The drive gearbox of a robot carriage stands on a sliding seat. A fitter moves that seat toward a gear rack to set the backlash, then clamps it. This part holds the screw that does the pushing.

- It stands on a 20 mm steel plate, which can be tapped M8.
- The seat is 15 mm thick and lies on the same plate. From its edge to the plate's edge there are 30 mm.
- An M10 bolt with a lock nut must push squarely on the seat's edge, midway along it.
- When the drive peaks, the gear teeth push the seat back with up to 3 kN.
- Set at assembly and after repairs, with ordinary spanners. 60 pieces a year.

The bolt has to meet an edge 15 mm thick, so its axis lies 10 mm above the plate. A 20 mm square bar puts that axis at mid-height and gives the M10 thread two diameters of length. In the 30 mm strip, the block stands flush with the plate's edge and leaves 10 mm to the seat, so that the lock nut hangs free. In the middle of the strip, 5 mm of the 8.4 mm nut would lie over the plate, and a 16 mm open spanner, whose head reaches about 17 mm from the axis, would have only 10 mm there and could not swing. The plate's designer is therefore asked to put the two M8 threads 10 mm from its edge. The bolt passes the nut, the 20 mm block and the 10 mm gap, 38.4 mm in all; at 45 mm long it has 6.6 mm left for setting. It must be threaded up to its head: with the 26 mm of thread that bolts of this length often have, it would come only 6 mm out of the block and not reach the seat.

Two M8 screws stand 23 mm either side of the bolt, in 9 mm holes. At about 25 kN each and a friction of 0.12 they hold 6 kN, against the 3 kN from the teeth. That makes the block 70 mm long.

S235 is strong enough. The bar is sawn to length and drilled from two sides; no face needs milling, because the bolt takes up any error in position.

The model, in FreeCAD:

```python
"""Adjuster block."""

import FreeCAD as App
import Part
from FreeCAD import Vector

X, Y, Z = Vector(1, 0, 0), Vector(0, 1, 0), Vector(0, 0, 1)
SIDES = (-1, 1)  # either side of the bolt
CLEAR = {3: 3.4, 4: 4.5, 5: 5.5, 6: 6.6, 8: 9, 10: 11, 12: 13.5, 16: 17.5, 20: 22}
ADJUSTER_L = 70
ADJUSTER_W = 20
ADJUSTER_H = 20


def bore(at, way, d, depth):
    """A bore into the face whose outward normal is way."""
    return Part.makeCylinder(d / 2, depth, at, way * -1)


def threaded(at, way, d, wall):
    """A thread right through a wall."""
    return bore(at, way, d, wall)


ADJUSTER_SCREWS = [X * (s * 23) for s in SIDES]

adjuster = Part.makeBox(ADJUSTER_L, ADJUSTER_W, ADJUSTER_H, Vector(-ADJUSTER_L / 2, -ADJUSTER_W / 2, 0))
for p in ADJUSTER_SCREWS:
    adjuster = adjuster.cut(bore(p + Z * ADJUSTER_H, Z, CLEAR[8], ADJUSTER_H))
adjuster = adjuster.cut(threaded(Vector(0, -ADJUSTER_W / 2, ADJUSTER_H / 2), Y * -1, 10, ADJUSTER_W))

result = adjuster
Part.show(result)
```
